- Fixed axle for the free side of a robot's elbow, opposite the servo's output.
- Datum: the inner ring face of the bearing it carries, on the elbow's axis.
- Bearing, outward from the datum: 8 × 16 × 5 mm, inner ring 10.6 mm outside. The moving forearm link starts 1.1 mm outward.
- Inward: the end of the servo's case is only 3.4 mm from the datum.
- Mount: a nylon knuckle whose end is 45 mm across. A round recess in that end, 42.3 mm across, takes the axle; its floor lies 3.2 mm inward from the datum. The servo's pocket opens through it, so solid material is left mainly beyond 10.3 mm to each side of the arm's centreline.
- Load: 330 N across the bearing and 65 N along the axis, when a hand is pushed sideways.
- The elbow turns through 100 degrees at up to 60 degrees a second. Indoors.
- Two a year.

There are 3.4 mm between servo and bearing, so the axle is a thin flange with a short journal, in one piece. The stack is 0.2 mm of air, a 2 mm flange and a 1.2 mm shoulder. The shoulder is 10.4 mm across, so it touches the inner ring and nothing else.

The load bends the 8 mm journal by 330 × 2.5 = 0.83 N m, about 16 MPa. The bearing sets the journal's size, not strength.

The flange is 42 mm across because the screws must reach past the servo's pocket. Four 3.4 mm holes on a 35 mm circle, 60 degrees from the arm's centreline, lie 15 mm to the side, over solid nylon. Low M3 button heads there stay about 0.6 mm clear of the moving link.

It is turned from 303 stainless, which cuts well and needs no coating on the journal. Journal and outer face are cut in one chucking, so they run true.

The part in CadQuery (millimetres):

```python
"""Elbow axle."""

import math
import cadquery as cq

F688 = (8, 16, 5, 18, 1.1)
K5 = 0.005
SERVO = dict(x=(-30, 10), w=20, under=28, over=10, holes=[(x, y) for x in (-34, 14) for y in (-5, 5)], hole=3.4, ear=3, flange=2.5, horn=15.5, horn_t=4.5, socket=(-30, -20), plug=(10, 4))
CHEEK = 24
STUB_FROM = 22.9
STUB_D = 10.4
AXLE_FLANGE, AXLE_T, AXLE_PCD, AXLE_ANGLE = 42, 2, 35, 60
CLEAR = {3: 3.4, 4: 4.5, 5: 5.5, 6: 6.6, 8: 9, 10: 11}  # ISO 273, medium


def ring(d, count, start=0):
    """Places on a circle."""
    return [(d / 2 * math.cos(a), d / 2 * math.sin(a)) for k in range(count) for a in [math.radians(start + 360 * k / count)]]


def turned(points):
    """A turned piece from its half section: (diameter, z) corners."""
    return (
        cq.Workplane("XZ")
        .polyline([(d / 2, z) for d, z in points])
        .close()
        .revolve(360, (0, 0, 0), (0, 1, 0))
    )


ELBOW_SEAT = CHEEK - SERVO["horn"]
ELBOW_FLOOR = ELBOW_SEAT - SERVO["under"] - 0.2
AXLE_SCREWS = ring(AXLE_PCD, 2, AXLE_ANGLE) + ring(AXLE_PCD, 2, -AXLE_ANGLE)
JOURNAL = [(STUB_D, 0), (F688[0] + K5, 0), (F688[0] + K5, 0.4 - F688[2]), (F688[0] - 0.8, -F688[2]), (0, -F688[2])]  # of an F688 bearing, along -Z from its shoulder


def make_elbow_axle():
    """Carries the forearm's far bearing; its flange lies in a recess of the knuckle, on four screws."""
    top = ELBOW_FLOOR + STUB_FROM
    return (
        turned([(0, top), (AXLE_FLANGE, top), (AXLE_FLANGE, top - AXLE_T), (STUB_D, top - AXLE_T), *JOURNAL])
        .faces(">Z")
        .workplane(origin=(0, 0, top))
        .pushPoints(AXLE_SCREWS)
        .hole(CLEAR[3])
    )


result = make_elbow_axle()
```
